This cap closes a servo motor's rear over its speed generator and carries the encoder mount, about 1.1 kg. Stations in mm from its front joint face, angles from the top, anticlockwise seen from behind.

- Front: shield with a 103 bore, about 111 outside. Four M4 threads, 11.5 deep, on radius 51.5 at 22.5° and every 90°; two 3 mm dowels on radius 50.5 at 90° and 270°, standing 5 proud. A 1.5 gasket inside 108.6 diameter, squeezed to 1.15 with the metal in contact.
- Rear: a collar with a 90 bore, 4.8 deep, seats at station 51. Four M4 screws on radius 33, at 22.5° and every 90°, reach 7 in. Seal with 1.5 cord.
- Inside: generator and board, 72 across, to station 21; the board's screws and plug to 29 within radius 35; harness, at 337.5° only, to station 40 at radius 46, and to 44 within radius 38. A 12 mm shaft passes out.
- Coolant splash. 3,000 a year.

A deep cup with bosses would waste most of a solid bar, so I die-cast it in A380 and machine only the faces, pilot, groove and holes. The main walls are 3.5 to 4 mm, and the outside tapers by 1° for the die.

Screws through the full depth would have to be over 50 mm long. Instead each sits on a boss 15.5 mm high, where an M4 × 25 puts 9.5 mm in the thread. Open channels, 7.8 mm wide, let the 7 mm head and its key in from behind. The wall bulges inward behind each channel, so the inside stays closed.

The front recess is 1.15 mm deep. The gasket seals in it, while the metal outside sets the cap square. Behind, a pilot of 89.96 mm with an O-ring groove centres the collar. The end wall has a 40 mm opening for the shaft, and inner bosses make the collar's M4 threads 10 mm deep.

The model, in build123d:

```python
"""Tacho housing. Z = 0 is the front joint face; Z points to the rear and X to the top."""

from collections import namedtuple
from functools import cache
from math import cos, radians, sin, tan
from build123d import *

STOCK = 0.6  # on the machined faces of die castings
DRAFT = 1
LEAD_IN = 0.5
PILOT_PLAY = 0.04
GROOVE_W = 2
GROOVE_DEPTH = 1.15
Thread = namedtuple("Thread", "d pitch core clear head_d key")
M4 = Thread(4, 0.7, 3.3, 4.5, 7, 3)
FRAME = 115
BOSS_R, BOSS_D, BOSS_ANGLE = 51.5, 10.5, 22.5
SHIELD_BORE = 103
DOWEL_R = 50.5
DOWEL_ANGLE = 90
DOWEL_D = 3
DOWEL_BOSS_D = 8
DOWEL_DEPTH = 6
SEAM_GAP = 1.15
SEAM_D = 108.6
HOUSING_D = 110.6
HOUSING_L = 46
BOSS_L, CHANNEL_W = 15.5, 7.8
HOUSING_PILOT_D, HOUSING_END, HOUSING_HOLE_D, HOUSING_WALL = 90, 51, 40, 3.5
COLLAR_SCREW_R = 33
COLLAR_BOSS_L = 10


def polar(r, angle):
    return r * cos(radians(angle)), r * sin(radians(angle))


def ring_of(r, count, start=0):
    return [polar(r, start + 360 * k / count) for k in range(count)]


def slope(height, angle=DRAFT):
    return height * tan(radians(angle))


BOSS_PLACES = ring_of(BOSS_R, 4, BOSS_ANGLE)
DOWEL_PLACES = ring_of(DOWEL_R, 2, DOWEL_ANGLE)
COLLAR_SCREW_PLACES = ring_of(COLLAR_SCREW_R, 4, BOSS_ANGLE)


def outline(corners, plane=Plane.XY):
    """A closed outline through (x, y) or (x, y, corner radius)."""
    with BuildSketch(plane) as sketch:
        with BuildLine():
            Polyline(*[corner[:2] for corner in corners], close=True)
        make_face()
        for x, y, *radius in corners:
            if radius:
                fillet(sketch.vertices().sort_by_distance((x, y, 0))[0], radius[0])
    return sketch.sketch


def half_section(section):
    return outline([(d / 2, *rest) for d, *rest in section], Plane.XZ)


def cut_outside(contour):
    """What a turning tool takes away outside a contour."""
    return half_section([*contour, (2 * FRAME, contour[-1][1]), (2 * FRAME, contour[0][1])])


def cut_inside(contour):
    """What a boring bar takes away inside a contour."""
    return half_section([*contour, (0, contour[-1][1]), (0, contour[0][1])])


def band(inner_d, outer_d, z0, z1):
    return half_section([(inner_d, z0), (outer_d, z0), (outer_d, z1), (inner_d, z1)])


def o_ring_groove(d, z):
    return band(d - 2 * GROOVE_DEPTH, d + 1, z, z + GROOVE_W)


def drafted_pin(d, z0, z1, angle=DRAFT):
    """A boss or core pin of diameter d at z0 that narrows toward z1."""
    with BuildPart() as pin:
        revolve(cut_inside([(d, z0), (d - 2 * slope(abs(z1 - z0), angle), z1)]), Axis.Z)
    return pin.part


def step_down(d, z, edge=LEAD_IN):
    return [(d, z - edge), (d - 2 * edge, z)]


HOUSING_PILOT = [*step_down(HOUSING_PILOT_D - PILOT_PLAY, HOUSING_END)[::-1], (HOUSING_PILOT_D - PILOT_PLAY, HOUSING_L)]
HOUSING_GROOVE = HOUSING_L + 1.5
SEAM_RECESS = [(SEAM_D, 0), (SEAM_D, SEAM_GAP)]


@cache
def housing_casting():
    shoulder, end, pilot = HOUSING_L + STOCK, HOUSING_END + STOCK, HOUSING_PILOT_D + 2 * STOCK
    ceiling, floor = HOUSING_L - HOUSING_WALL, HOUSING_END - HOUSING_WALL
    with BuildPart() as bulge:
        revolve(cut_inside([(CHANNEL_W + 4.6, -STOCK), (CHANNEL_W + 6.4, ceiling + 1)]), Axis.Z)
    with BuildPart() as linings:  # walls behind the screw channels
        with Locations(*BOSS_PLACES):
            add(bulge.part)
        with Locations(*DOWEL_PLACES):
            add(drafted_pin(DOWEL_BOSS_D + 2 * slope(ceiling, 0.7), ceiling + 1, -STOCK, 0.7))
        Cylinder(SHIELD_BORE / 2 + 1, 4 * HOUSING_L, mode=Mode.INTERSECT)
    with BuildPart() as casting:
        revolve(half_section([(SHIELD_BORE, -STOCK), (HOUSING_D, -STOCK), (HOUSING_D - 2 * slope(shoulder + STOCK), shoulder), (pilot + 0.4, shoulder),
                              (pilot, end), (HOUSING_HOLE_D + 0.4, end), (HOUSING_HOLE_D, floor), (HOUSING_PILOT_D - 8.6, floor, 1.5),
                              (HOUSING_PILOT_D - 8, ceiling, 1), (SHIELD_BORE - 1.8, ceiling, 1.5)]), Axis.Z)
        add(linings.part)
        with Locations(*BOSS_PLACES):
            add(drafted_pin(BOSS_D, -STOCK, BOSS_L))
        with Locations(*COLLAR_SCREW_PLACES):
            add(drafted_pin(2.4 * M4.d, floor + 1, HOUSING_END - COLLAR_BOSS_L, 3))
        with BuildSketch(Plane.XY.offset(BOSS_L)):
            with PolarLocations(BOSS_R + CHANNEL_W / 2, 4, BOSS_ANGLE):
                SlotCenterToCenter(CHANNEL_W, CHANNEL_W)
        extrude(amount=HOUSING_END - BOSS_L, taper=-DRAFT, mode=Mode.SUBTRACT)
        with Locations(*BOSS_PLACES):
            add(drafted_pin(M4.clear - 0.5, -STOCK, BOSS_L, 1.5), mode=Mode.SUBTRACT)
    return casting.part


with BuildPart() as housing:
    add(housing_casting())
    revolve(band(0, 2 * FRAME, -1, 0), Axis.Z, mode=Mode.SUBTRACT)
    revolve(cut_inside(SEAM_RECESS), Axis.Z, mode=Mode.SUBTRACT)
    revolve(cut_outside([(0, HOUSING_END + 1), (0, HOUSING_END), *HOUSING_PILOT]), Axis.Z, mode=Mode.SUBTRACT)
    revolve(o_ring_groove(HOUSING_PILOT_D, HOUSING_GROOVE), Axis.Z, mode=Mode.SUBTRACT)
    with Locations(*BOSS_PLACES):
        Hole(M4.clear / 2)
    with Locations(*DOWEL_PLACES):
        Hole((DOWEL_D + 0.03) / 2, DOWEL_DEPTH)
    with Locations(*COLLAR_SCREW_PLACES):
        Hole(M4.d / 2)

result = housing.part
```
